- The seat shell of a high chair; it also supports the child's thighs at the sides.
- Datum: hinge rod axis at mid-width; Y rear, Z up.
- Rod 12 mm at (0, 0) and brace 16 mm at (−112, −35) pass through.
- Leg rest: cheeks 139.4 each side, 8 mm rivets at (−274, 11); it swings 70° and needs end stops. Its 22 mm buttons, each with a 4 mm thick blade reaching 40 mm from its axis towards the rivet, move across at (−229.3, −50.5), with springs standing 110.6 out.
- Recline fittings: 12 mm pegs at (−55, −8).
- Crotch post: root 58 × 36 mm at Z −27, centre Y −210, screws 67 apart, fitted from below. Strap 25 wide at Y −180.
- Cushion 268 wide, Y −264 to −10, with four 20 mm elastic tabs at ±70, Y −235 and −58.
- Armrests: inner faces 180.5 out; no gaps of 7 to 12 mm.
- 400 N, up to 1,550 N in drops. 40,000 a year.

The child's weight should reach the steel directly. The deck's ribs therefore run down to Z −27, exactly the top of the brace, and bear on it. Above them is a 3 mm pan.

PP is tough and easy to wipe. A single moulding, open and ribbed below, includes both side bolsters. These are hollow from underneath and reach about 162 mm out. That leaves about 18 mm to the armrests, too wide to trap a finger. The cross rib in front of the brace stands at Y −134 for the same reason: it clears the brace by 14.5 mm under the deck, and by 12.8 mm under the bolsters. At Y −130 it would leave only 10.8 and 8.8 mm, which can trap a finger.

The side walls are 3.5 to 3.9 mm thick at their holes, as they take the rod, brace, pegs and knee rivets. Two slides in the mould form these cross holes. Two ribs guide each leg-rest button as far as its spring's seat, so it cannot cock. A beak at each knee stops the raised leg rest.

The post's socket tapers upward between two screw bosses, with thicker ribs in front and behind. Behind each tab window a T-shaped hook takes the elastic's buttonhole.

CAD program (FreeCAD, mm):

```python
"""Seat base."""

import FreeCAD as App
import Part
from FreeCAD import Vector
from math import cos, radians, sin, tan

DRAFT, WALL, RIB, PLAY = 0.6, 3, 2, 0.2
SMALL_PILOT = 2.8
SMALL_BOSS = 7
BUTTON_D = 22
BUTTON_SEAT = 29
BUTTON_GUIDE = 7.7
BLADE = (22, 40, 4)
BRACE_AT = (90, -23)
BRACE_D = 16
HINGE_AT = (202, 12)
ROD_D = 12
SEAT_HALF, PAN, SHOULDER, DECK, SEAT_FRONT, SEAT_REAR = 139, 14, 3.5, -27, -263, -10  # the deck's ribs bear on the brace
SEAT_WALL, SEAT_BOTTOM, SEAT_RIB_X, SEAT_RIB_Y = 4, -67, (24, 109.6), (-160, -134, -78, -38)  # side walls and ribs; no cross rib traps a finger against the brace
SIDE_IN, SIDE_OUT, SIDE_TOP, SIDE_FRONT, SIDE_REAR, SIDE_EDGE = 135.3, 163, 140, -205, -74, 8  # the bolsters beside the child's thighs
KNEE_AT = (-274, 11)
KNEE_R = 9
KNEE_RIVET = 8
REST_LEAN, REST_STEP, REST_STEPS, REST_LOCK_R, REST_LOCK_ANGLE = 8, 35, 3, 45, 36
REST_HALF = 143.4
REST_FACE = 6
CHEEK = 4
CROTCH_Y = -210
CROTCH_SIZE = (56, 34)
CROTCH_TAPER = 2.4
CROTCH_SCREW = 33.5
CROTCH_SLOT_Y = -180
PEG_AT, KEY_D = (-55, -8), 12  # keys the recline fitting to the seat base
SKIN = 1.5
HEM = 8
TAB_WINDOW = (18, 22)
TAB_NECK = 6
TAB_HEAD = 14
TAB_DROP = 9
SEAT_TABS = ((70, -235), (70, -58))
PAD_HALF = 134
SLOT = (27, 3.6)
SLOPE = tan(radians(DRAFT))
REST_SWING = (REST_STEPS - 1) * REST_STEP
SEAT_BRACE = (BRACE_AT[0] - HINGE_AT[0], BRACE_AT[1] - HINGE_AT[1])
KNEE_BUTTON_R = REST_LOCK_R + (BLADE[0] + BLADE[1]) / 2
KNEE_BUTTON_DIR = (cos(radians(REST_LOCK_ANGLE - 90)), sin(radians(REST_LOCK_ANGLE - 90)))
CHEEK_X, REST_SHOULDER = REST_HALF - CHEEK, REST_FACE - HEM + 0.9

knee_y, knee_z = KNEE_AT
inner = SEAT_HALF - SEAT_WALL
button_y = knee_y + KNEE_BUTTON_R * KNEE_BUTTON_DIR[0]
button_z = knee_z + KNEE_BUTTON_R * KNEE_BUTTON_DIR[1]


def rounded(x, y, width, length, r, z):
    """A rectangular wire at level z, with corners of radius r, or sharp ones if r is 0."""
    a, b = width / 2 - r, length / 2 - r
    centres = [Vector(x + a, y + b, z), Vector(x - a, y + b, z), Vector(x - a, y - b, z), Vector(x + a, y - b, z)]
    if not r:
        return Part.makePolygon(centres + centres[:1])
    arcs = [Part.makeCircle(r, c, Vector(0, 0, 1), 90 * i, 90 * i + 90) for i, c in enumerate(centres)]
    edges = []
    for arc, following in zip(arcs, arcs[1:] + arcs[:1]):
        edges.append(arc)
        start, end = arc.Vertexes[-1].Point, following.Vertexes[0].Point
        if start.distanceToPoint(end) > 1e-5:
            edges.append(Part.makeLine(start, end))
    return Part.Wire(edges)


def drafted(outline, z, amount, angle=DRAFT):
    """Extrudes an outline (x, y, width, length, corner radius) from level z along Z with draft: it narrows away from the outline."""
    x, y, width, length, r = outline
    less = abs(amount) * tan(radians(angle))
    start = rounded(x, y, width, length, r, z)
    end = rounded(x, y, width - 2 * less, length - 2 * less, r - less if r else 0, z + amount)
    return Part.makeLoft([start, end], True, True)


def left(piece):
    return piece.mirror(Vector(0, 0, 0), Vector(1, 0, 0))


def across(points):
    """A prism along X, wider than the seat, from (y, z) points."""
    corners = [Vector(-2 * SEAT_HALF, y, z) for y, z in points]
    return Part.Face(Part.makePolygon(corners + corners[:1])).extrude(Vector(4 * SEAT_HALF, 0, 0))


def along(points):
    """A prism along Y, longer than the seat, from (x, z) points."""
    corners = [Vector(x, 2 * SEAT_FRONT, z) for x, z in points]
    return Part.Face(Part.makePolygon(corners + corners[:1])).extrude(Vector(0, -4 * SEAT_FRONT, 0))


def keyhole(x, depth, angle=0):
    """The hole for the knee's thumb button and the toe beside it, sunk along X."""
    toe = BLADE[1] + PLAY
    r = BUTTON_D / 2 + PLAY
    direction = Vector(0, 0, depth)
    if angle:
        hole = Part.makeCone(r, r - abs(depth) * tan(radians(angle)), abs(depth), Vector(0, 0, 0), direction)
    else:
        hole = Part.makeCylinder(r, abs(depth), Vector(0, 0, 0), direction)
    hole = hole.fuse(drafted((-toe / 2, 0, toe, BLADE[2] + 2 * PLAY, 0), 0, depth, angle))
    turn = App.Rotation(Vector(1, 0, 0), REST_LOCK_ANGLE - 90) * App.Rotation(Vector(1, 1, 1), 120)
    hole.Placement = App.Placement(Vector(x, button_y, button_z), turn)
    return hole


def seat_outline(inset):
    return (0, (SEAT_FRONT - 1 + SEAT_REAR) / 2, 2 * (PAD_HALF - inset), SEAT_REAR - SEAT_FRONT + 1 - 2 * inset, 16 - inset)


def post_outline(more):
    """The crotch post's root, level with the deck."""
    more -= DECK * tan(radians(CROTCH_TAPER))
    return (0, CROTCH_Y, CROTCH_SIZE[0] + 2 * more, CROTCH_SIZE[1] + 2 * more, 10 + more)


def tab_fixings(shell, spots, face):
    """The shell with a window for each tab of the pad, and a T behind it that takes the tab's buttonhole."""

    def places(dx):
        return [(s * (x + dx), y) for x, y in spots for s in (-1, 1)]

    more = WALL * tan(radians(2))  # the windows widen downward
    for x, y in places(-TAB_WINDOW[0] / 2):
        window = (x, y, TAB_WINDOW[0] + 2 * more, TAB_WINDOW[1] + 2 * more, 0)
        shell = shell.cut(drafted(window, face - WALL, WALL, 2))
    for dx, size in ((1, (WALL, TAB_NECK, TAB_DROP)), (-3, (6, TAB_NECK, WALL)), (-7.5, (WALL, TAB_HEAD, WALL))):
        for x, y in places(dx):
            shell = shell.fuse(Part.makeBox(*size, Vector(x - size[0] / 2, y - size[1] / 2, face - TAB_DROP)))
    return shell


def side_block(inset):
    """The right seat side's outside, or its hollow."""
    lean = (SIDE_TOP - SEAT_BOTTOM) * SLOPE
    section = along([(SIDE_IN + inset, SEAT_BOTTOM), (SIDE_OUT - inset, SEAT_BOTTOM),
                     (SIDE_OUT - inset - lean, SIDE_TOP), (SIDE_IN + inset + lean, SIDE_TOP)])
    front, top = SIDE_FRONT + 10 + inset, SIDE_TOP - inset
    # a seat side, seen from beside the chair
    block = across([(SIDE_FRONT + inset, SEAT_BOTTOM), (SIDE_REAR - inset, SEAT_BOTTOM),
                    (SIDE_REAR - 4 - inset, top), (front, top)])
    corner = [e for e in block.Edges if all(abs(v.Y - front) < 0.01 and abs(v.Z - top) < 0.01 for v in e.Vertexes)]
    block = block.makeFillet(50 - inset, corner).common(section).Solids[0]
    outside = max(block.Faces, key=lambda f: f.CenterOfMass.x)
    lowest = min(e.CenterOfMass.z for e in outside.Edges)
    return block.makeFillet(SIDE_EDGE - inset, [e for e in outside.Edges if e.CenterOfMass.z > lowest + 0.01])


def seat_side_holes():
    """Holes for rod, brace, key, knee rivet and the leg rest's button, on the right."""
    holes = keyhole(PAD_HALF, 60).fuse(keyhole(PAD_HALF, CHEEK_X + PLAY - BUTTON_SEAT - PAD_HALF, DRAFT))
    for at, d in (((0, 0), ROD_D), (SEAT_BRACE, BRACE_D + PLAY), (PEG_AT, KEY_D), (KNEE_AT, KNEE_RIVET)):
        holes = holes.fuse(Part.makeCylinder(d / 2 + 0.1, 60, Vector(PAD_HALF, *at), Vector(1, 0, 0)))
    guide = Part.makeCylinder(BUTTON_GUIDE / 2, 60, Vector(SEAT_RIB_X[1] - WALL, button_y, button_z), Vector(1, 0, 0))
    return holes.fuse(guide)


# side walls
base = along([(inner + 0.2, SEAT_BOTTOM - 1), (SEAT_HALF, SEAT_BOTTOM - 1), (SEAT_HALF - 0.8, knee_z + KNEE_R + 1),
              (inner - 0.2, knee_z + KNEE_R + 1), (inner - 0.45, SHOULDER)])
base = base.fuse(left(base))
profile = across([(SEAT_FRONT + 0.6, -40), (button_y - 16, SEAT_BOTTOM), (SIDE_REAR + 6, SEAT_BOTTOM), (SEAT_REAR + 1, DECK - 1),
                  (6, -11), (0, 12.9), (knee_y, knee_z + KNEE_R - 0.5), (knee_y + 2.75, knee_z - 10.7)])
knee = Part.makeCylinder(KNEE_R, 4 * SEAT_HALF, Vector(-2 * SEAT_HALF, knee_y, knee_z), Vector(1, 0, 0))
# the beak that stops the raised leg rest
beak = across([(-REST_SHOULDER - 0.2, -15), (-REST_SHOULDER - 0.2, 0), (-7, 0), (-2.5, -15)])
beak.Placement = App.Placement(Vector(0, knee_y, knee_z), App.Rotation(Vector(1, 0, 0), -REST_LEAN - REST_SWING))
hinge = Part.makeCylinder(13, 4 * SEAT_HALF, Vector(-2 * SEAT_HALF, 0, 0), Vector(1, 0, 0))
profile = profile.fuse(hinge).fuse(knee).fuse(beak)
base = base.common(profile)

deck = (0, (SEAT_FRONT + SEAT_REAR) / 2, 2 * (inner + 1), SEAT_REAR - SEAT_FRONT, 0)
base = base.fuse(drafted(deck, DECK, SHOULDER - DECK))
base = base.fuse(drafted(seat_outline(SKIN), SHOULDER, PAN - SHOULDER))  # the pan, inside the cover's hem

# the ribbed underside
for z0, z1, wall in ((DECK, SHOULDER - WALL, 0), (SHOULDER - WALL, PAN - WALL, 0.3)):
    if wall:
        outline = seat_outline(SKIN + WALL)
    else:
        outline = (0, (SEAT_FRONT + SEAT_REAR) / 2, 2 * (inner - 0.2), SEAT_REAR - SEAT_FRONT - 2 * WALL, 0)
    pockets = drafted(outline, z0, z1 - z0)
    more = wall + (z1 - z0) * SLOPE  # the ribs thicken upward
    boss = SMALL_BOSS + 2 * more
    ribs = [(0, y, 2 * SEAT_HALF, RIB + 2 * more, 0) for y in SEAT_RIB_Y]
    ribs += [(s * x, 0, RIB + 2 * more, -3 * SEAT_FRONT, 0) for s in (-1, 1) for x in SEAT_RIB_X]
    # the post's socket, its bosses, and thicker ribs in front of it and behind it
    ribs.append(post_outline(PLAY + RIB + more))
    ribs.append((0, CROTCH_Y, 2 * CROTCH_SCREW + boss, boss, boss / 2))
    ribs += [(s * SEAT_RIB_X[0], CROTCH_Y, WALL + 2 * more, 2 * (SEAT_RIB_Y[0] - CROTCH_Y) + 1, 0) for s in (-1, 1)]
    for rib in ribs:
        pockets = pockets.cut(drafted(rib, z1, z0 - z1))
    base = base.cut(pockets)

# two ribs guide each knee button up to its spring's seat
for z, to, less in ((PAN - WALL, PAD_HALF - WALL, 0), (SHOULDER - 1, inner + 2, PLAY)):
    depth = button_z - BUTTON_D / 2 - SEAT_WALL - z
    guide = drafted((SEAT_RIB_X[1], button_y, SEAT_WALL - less, BUTTON_D + 2 * WALL - less, 0), z, depth)
    for s in (-1, 1):
        rib = ((SEAT_RIB_X[1] + to) / 2, button_y + s * BUTTON_D / 4, to - SEAT_RIB_X[1], RIB + 1.5 - less, 0)
        guide = guide.fuse(drafted(rib, z, depth))
    base = base.fuse(guide).fuse(left(guide))

hollow = side_block(WALL - PLAY).cut(
    drafted((0, SEAT_RIB_Y[1], 3 * SIDE_OUT, RIB + 4, 0), SIDE_TOP, SEAT_BOTTOM - SIDE_TOP)
)
bolster = side_block(0).cut(  # hollow from below; its ends run down the side wall as gussets
    along([(SEAT_HALF - 0.5, SEAT_BOTTOM), (SIDE_OUT + 1, SEAT_BOTTOM), (SIDE_OUT + 1, SHOULDER), (SIDE_OUT - 6, SHOULDER)])
)
base = base.fuse(bolster).fuse(left(bolster))
base = base.cut(hollow).cut(left(hollow))

# a collar round the strap's slot
base = base.fuse(drafted((0, CROTCH_SLOT_Y, SLOT[0] + 2 * WALL, SLOT[1] + 2 * WALL, 0), PAN - WALL, WALL - PAN))
base = base.cut(drafted((0, CROTCH_SLOT_Y, *SLOT, 1), PAN, -PAN))
base = base.cut(drafted(post_outline(PLAY), DECK, PAN - DECK, CROTCH_TAPER))
for z, d, depth in ((DECK, SMALL_PILOT, 12), (PAN, 4, DECK + 12 + RIB - PAN)):
    for s in (-1, 1):
        pin = Part.makeCone(d / 2, d / 2 - abs(depth) * SLOPE, abs(depth),
                            Vector(s * CROTCH_SCREW, CROTCH_Y, z), Vector(0, 0, depth))
        base = base.cut(pin)
side_holes = seat_side_holes()
base = base.cut(side_holes).cut(left(side_holes))

result = tab_fixings(base, SEAT_TABS, PAN).removeSplitter()
Part.show(result)
```
